- Closes the lower end of a hollow mast, carries the end stops of a carriage that runs inside, and anchors the lower pulley of its lifting belt.
- Datum: the mast's lower end, on its centre; y toward the mast's closed face.
- Mast: 170.5 mm between its side walls inside, y -95 to 95, with a 94 mm slot along the back. Side walls have 9 mm holes at y ±40, z 45.
- The carriage goes in from below, so the foot must come off.
- End stops: two rubber buffers with M8 studs, at x ±38, y 55.
- Pulley fork: hangs on two M8 studs at x ±11, y -90. Its cheeks are 50 mm apart, from y -88 outward, and must slide up and down without turning.
- Belt pull on the fork: about 3.4 kN upward.
- 30 are needed a year.

The foot has to tie the side walls together and still come away for the carriage. A folded U does both: its legs lie against the walls and take two M8 screws each from outside, tapped in the legs because no nut could be held inside.

The U measures 169.5 mm over its legs, 1 mm less than the gap between the walls. At the full 170.5 mm it would be too tight to go in and come away freely: that leaves nothing for its powder coat, some 0.15 mm on both legs together, or for the tolerance of the folds. The screws draw walls and legs together across the 0.5 mm on each side.

It is 6.35 mm S355, laser-cut, bent and powder coated. The legs are 70 mm high, so the screws at 45 mm sit well above the bends. The U is 172 mm long, to y ±86, which stops 2 mm short of the fork's cheeks.

From its back edge a tongue 48.6 mm wide runs out through the slot to y -115. It lies between the fork's cheeks with 0.7 mm on each side, so the fork can slide but not twist. The two studs pass through 9 mm holes in it, and nuts on both faces set the belt's tension and lock it. The buffers screw into two M8 threads in the base, under the carriage.

CAD program (build123d, mm):

```python
"""Mast foot."""

from build123d import *

T2 = 1.9
T3 = 3.04
T5 = 4.76
T6 = 6.35
BEND_R = {T2: 2, T3: 4, T5: 6, T6: 8}
CLEAR = {5: 5.5, 6: 6.6, 8: 9, 10: 11, 12: 13.5, 16: 17.5, 20: 22}  # ISO 273
SIDES = (1, -1)
MAST_W = 180
MAST_D = 200
MAST_Z = 915
MAST_X, MAST_Y = MAST_W / 2, MAST_D / 2
HOIST_Y = -90
BUFFER_AT = (38, 55)
FOOT_SCREWS = [(y, MAST_Z + 45) for y in (-40, 40)]
FORK_W = 50
FORK_STUD_X = 11


def outline(*corners, mode=Mode.ADD):
    """A polygon in the open sketch; a corner (x, y, r) is rounded."""
    face = Face(Wire.make_polygon([c[:2] for c in corners]))
    for x, y, r in (c for c in corners if len(c) == 3):
        face = face.fillet_2d(r, [face.vertices().sort_by_distance((x, y, 0))[0]])
    add(face, mode=mode)


def discs(d, *centres, mode=Mode.ADD):
    with Locations(*centres):
        Circle(d / 2, mode=mode)


def strip(t, *points, r=None):
    """The section of a folded sheet that lies to the left of these points, with its bend radii."""
    line = [Vector(p) for p in points]
    ways = [(b - a).normalized() for a, b in zip(line, line[1:])]
    right, left = [], []
    for p, a, b in zip(line, ways[:1] + ways, ways + ways[-1:]):
        q = p + Vector(-a.Y - b.Y, a.X + b.X) * (t / (1 + a.dot(b)))
        turn = a.cross(b).Z
        radii = [((r or BEND_R[t]) + t * (turn * s > 0),) if abs(turn) > 1e-6 else () for s in SIDES]
        right.append((p.X, p.Y, *radii[0]))
        left.append((q.X, q.Y, *radii[1]))
    outline(*right, *reversed(left))


def block(x0, x1, y0, y1, z0, z1, r=0, mode=Mode.ADD):
    """A box in the open part, its edges chamfered by r."""
    box = Solid.make_box(x1 - x0, y1 - y0, z1 - z0, Plane((x0, y0, z0)))
    add(box.chamfer(r, None, box.edges()) if r else box, mode=mode)


x = MAST_X - T5 - 0.5  # play for the powder coat and the folds; the screws close it
with BuildPart() as foot:
    with BuildSketch(Plane.XZ):
        strip(T6, (-x, 70), (-x, 0), (x, 0), (x, 70), r=11)
    extrude(amount=MAST_Y - 14, both=True)
    block(0.7 - FORK_W / 2, FORK_W / 2 - 0.7, -MAST_Y - 15, 0, 0, T6)  # a tongue that guides the fork
    with BuildSketch(Plane.YZ):
        discs(8, *[(y, z - MAST_Z) for y, z in FOOT_SCREWS])
    extrude(amount=MAST_W, both=True, mode=Mode.SUBTRACT)
    with BuildSketch():
        discs(8, *[(s * BUFFER_AT[0], BUFFER_AT[1]) for s in SIDES])
        discs(CLEAR[8], *[(s * FORK_STUD_X, HOIST_Y) for s in SIDES])
    extrude(amount=T6, mode=Mode.SUBTRACT)

result = foot.part
```
